- Carries a servo motor's rotor and drives the machine's coupling at up to 6000 rpm.
- Datum: the machine's mounting face; distances run rearward, so the tip is at −25 mm.
- Coupling: plain 8 h6, at least 18 mm clear.
- Front bearing: bore 9 mm, from 0.2 to 6.2.
- Rotor sleeve: bore 10.5 mm, from 9.8 to 44.3, shrunk on. A balance ring with a 10.49 mm bore, 2.6 long, sits at each end of it.
- Rear bearing: bore 7 mm, from 50.8 to 56.8; it takes the thrust.
- Encoder hub: bore 6 H7, from 56.8 to 62.6. An M3 screw from behind pulls it against the bearing's inner ring.
- Loads: 88 N across at −20, 59 N along, 0.95 N m.
- 100,000 a year.

Everything is pushed on from the two ends, so the diameters only rise toward one collar: 8, 9 and 12 mm from the front; 6, 7, 10 and 10.52 mm from the rear. The collar is 1 mm wide, from 6.2 to 7.2, and stops the front bearing on one side and the front balance ring on the other.

The worst bending is at the step from 8 to 9 mm: 88 × 16.5 / 50.3 = 29 MPa. A 0.3 mm fillet eases that corner. C45, turned, quenched and tempered, carries this easily. The seats are then ground between centres, because bearings and encoder need them true to each other.

The sleeve's seat is 0.02 mm oversize for the shrink fit; the bearing seats are 0.004 mm over. The 6 mm stub begins 0.3 mm inside the rear bearing and ends at 62, short of the hub's floor. So the M3 screw clamps the hub on the bearing's ring, not on the shaft's end.

The model, in CadQuery:

```python
"""Shaft."""

import math
import cadquery as cq

LEAD_IN = 0.3
SHRINK_FIT, BEARING_FIT = 0.02, 0.004  # interference of the rotor's yoke, and of the bearings (k5)
M2, M2_5, M3 = 2, 2.5, 3
PITCH = {M2: 0.4, M2_5: 0.45, M3: 0.5}
FRONT_BEARING = (9, 20, 6, 12.4)  # 699: bore, outside, width, over the inner ring
REAR_BEARING = (7, 19, 6, 10.8)  # 607, C 2.34 kN: 25,000 h at 3000 rpm under 40 N across and 76 N along
FRONT_BEARING_Z, REAR_BEARING_Z = 0.2, 50.8  # where each bearing begins, from the mounting face
CORE_Z, SHEET_T, SHEETS = 9.8, 0.5, 69  # the rotor sleeve begins at CORE_Z and is as long as the stator's 69 sheets
SHAFT_D, SHAFT_TIP, SHAFT_USABLE, SHAFT_CHAMFER, SHAFT_ROOT_R = 8, -25, 21.5, 0.6, 0.3
CENTRE_D, CENTRE_MOUTH, CENTRE_DEPTH = 1.6, 3.35, 3.6  # centre hole A 1.6 of ISO 866
COLLAR_D, SEAT_D, NECK_D, STUB_D, SHAFT_END = 12, 10.5, 10, 6, 62
STUB_SETBACK, STUB_PLAY, STUB_THREAD, STUB_DRILL = 0.3, 0.01, 6.5, 8.5
BALANCE_T = 2.6


def slope(angle):
    return math.tan(math.radians(angle))


FRONT_SEAT_D, REAR_SEAT_D = FRONT_BEARING[0] + BEARING_FIT, REAR_BEARING[0] + BEARING_FIT
CORE_L = SHEET_T * SHEETS
CORE_END = CORE_Z + CORE_L
HUB_Z = REAR_BEARING_Z + REAR_BEARING[2]


def turned(points):
    """A turned shape, from its section (radius, z)."""
    return cq.Workplane("XZ").polyline(points).close().revolve(360, (0, 0, 0), (0, 1, 0))


def tapped_hole(d, thread, drill):
    """A blind thread below z = 0, with the tap drill's run-on and point."""
    core = (d - PITCH[d]) / 2
    return turned([(0, 0), (0, -drill - core * slope(31)), (core, -drill), (core, -thread), (d / 2, -thread), (d / 2, 0)])


def shaft_steps():
    """Each diameter of the shaft, with where it begins and ends."""
    ends = [SHAFT_TIP, SHAFT_TIP + SHAFT_USABLE, FRONT_BEARING_Z + FRONT_BEARING[2], CORE_Z - BALANCE_T, CORE_END + BALANCE_T + 0.5, REAR_BEARING_Z, HUB_Z - STUB_SETBACK, SHAFT_END]
    return list(zip((SHAFT_D, FRONT_SEAT_D, COLLAR_D, SEAT_D + SHRINK_FIT, NECK_D, REAR_SEAT_D, STUB_D - STUB_PLAY), ends, ends[1:]))


def shaft_profile():
    """The outside (radius, z) from tip to stub, with a lead-in wherever something is pushed on."""
    tip, front, collar, seat, neck, rear, stub = [(d / 2, a, b) for d, a, b in shaft_steps()]
    points = [(tip[0] - SHAFT_CHAMFER, tip[1]), (tip[0], tip[1] + SHAFT_CHAMFER), (tip[0], tip[2])]
    points += [(front[0] - LEAD_IN / 2, front[1]), (front[0], front[1] + LEAD_IN), (front[0], front[2])]
    points += [(collar[0], collar[1]), (collar[0], collar[2]), (seat[0], seat[1]), (seat[0], seat[2] - 0.5), (neck[0], neck[1]), (neck[0], neck[2])]
    for r, a, b in (rear, stub):
        points += [(r, a), (r, b - LEAD_IN), (r - LEAD_IN / 2, b)]
    return points


cone = (CENTRE_MOUTH - CENTRE_D) / 2 / slope(30)
centre = [(0, CENTRE_DEPTH + CENTRE_D / 2 * slope(31)), (CENTRE_D / 2, CENTRE_DEPTH), (CENTRE_D / 2, cone), (CENTRE_MOUTH / 2, 0)]
root = shaft_profile()[2]
shaft = (
    turned([*[(r, SHAFT_TIP + z) for r, z in centre], *shaft_profile(), (0, SHAFT_END)])
    .edges("%CIRCLE")
    .filter(lambda e: math.dist((e.radius(), e.Center().z), root) < 0.05)
    .fillet(SHAFT_ROOT_R)
)

# thread for the hub's screw, with a 60 degree mouth for the grinder's centre
mouth = turned([(0, 0), (0, -CENTRE_MOUTH / 2 / slope(30)), (CENTRE_MOUTH / 2, 0)])
result = (
    shaft
    .cut(tapped_hole(M3, STUB_THREAD, STUB_DRILL).translate((0, 0, SHAFT_END)))
    .cut(mouth.translate((0, 0, SHAFT_END)))
)
```
